- Sets the gap between a robot's drive wheel and its bearing, and passes on the clamping force of the wheel's end screw.
- It sits on a 20 mm shaft, between the inner ring of a 20 x 42 x 12 bearing and the flat aluminium web of the wheel hub. The faces are 9 mm apart.
- The hub's bore has a chamfer out to 21 mm, and a keyway 6 mm wide that cuts through the web's face, its floor 12.8 mm from the axis.
- A fixed plate with a 36 mm hole surrounds it.
- The M8 end screw may pull with 10 kN.
- It turns at up to 130 rpm. Make 300 a year.

This is a plain ring in pure compression, turned and parted off from free-cutting steel bar.

The length is 9 mm, the gap itself. The outside is 26 mm: wide enough to spread the load, yet touching only the bearing's inner ring and staying 5 mm clear of the fixed plate.

The hub is the softer neighbour. Outside its chamfer and keyway the contact is 170 mm², so 10 kN presses with 59 MPa, which aluminium bears easily. A bore of 20.2 mm slides over the shaft without a fit, because the end faces do the locating.

CAD program (build123d, mm):

```python
"""Wheel spacer."""

from build123d import *

LOW = (Align.CENTER, Align.CENTER, Align.MIN)
WHEEL_W = 42
WHEEL_AT = 39
WEB_T = 18
BOSS_H = 54
WHEEL_BEARING = (20, 42, 12)
WEB_AT = WHEEL_AT + WHEEL_W - WEB_T
AXLE_COLLAR = 26
AXLE_D = WHEEL_BEARING[0]  # a push fit; the wheel's screw clamps the inner rings
SPACER_BORE = AXLE_D + 0.2

with BuildPart() as spacer:
    Cylinder(AXLE_COLLAR / 2, WEB_AT - BOSS_H, align=LOW)
    Hole(SPACER_BORE / 2)

result = spacer.part
```
